A robot's lower arm is driven from its right side. On the left it rests, through a bearing, on a stub that stands out of the crank beside it. Please design the stub. Distances are from the crank's machined face.

- Crank: ductile iron, with a 40 mm bore running 54 mm deep from the face. A reducer's spigot lies behind it.
- Bearing: inner ring 50 mm bore, from 8 to 36 mm above the face. It is already in the arm when the crank is brought up.
- Arm and crank are each located along the axis by their own reducer. The ring must be able to shift 1 mm either way on the stub.
- Radial load: 10 kN at rest, 56 kN at the drives' peaks. The two links rock against each other.
- The stub is never taken out. 400 a year.

The load acts 22 mm above the crank's face, so at the drives' peaks the stub sees 56 kN × 22 mm = 1.23 kN m where it enters the crank. On 40 mm that is 196 MPa in bending, repeated. Heat-treated 42CrMo4 carries it with room for the notch at the shoulder.

As it stays in for good, it is pressed in: a seat of 40.07 mm, 45 mm long, which ends 9 mm short of the bore's end. A 58 mm collar lands on the crank's face and sets the depth.

The collar is only 6.5 mm high, so it stays 1.5 mm away from the bearing's ring. The journal is 49.96 mm, a sliding fit, and runs on 1.5 mm past the ring. The ring can therefore find its own place and never pushes the two reducers apart. Its end has a 1 mm chamfer to lead the bearing on. The whole piece is turned.

The model, in CadQuery:

```python
"""Crank stub. Carries the lower arm's left wall. The bearing floats on it, since each reducer locates its own link"""

import cadquery as cq

SLIP = 0.04  # comes off a spigot or pin
PRESS = 0.07
FOOT_BEARING = (50, 90, 28)
WRIST_SEAL = (58, 72, 8)
FOOT_Z = -92
STUB, STUB_Z, STUB_LENGTH, STUB_FLOAT = 40, -100, 45, 1.5


seat, collar, journal = (STUB + PRESS) / 2, WRIST_SEAL[0] / 2, (FOOT_BEARING[0] - SLIP) / 2
step, end = FOOT_Z - STUB_Z - STUB_FLOAT, FOOT_Z - STUB_Z + FOOT_BEARING[2] + STUB_FLOAT

result = (
    cq.Workplane("XY").circle(collar).extrude(step).edges("%CIRCLE").chamfer(0.3)
    .union(cq.Workplane("XY").circle(seat).extrude(-STUB_LENGTH).faces("<Z").edges().chamfer(1))
    .union(cq.Workplane("XY", origin=(0, 0, step)).circle(journal).extrude(end - step).faces(">Z").edges().chamfer(1))
)
```
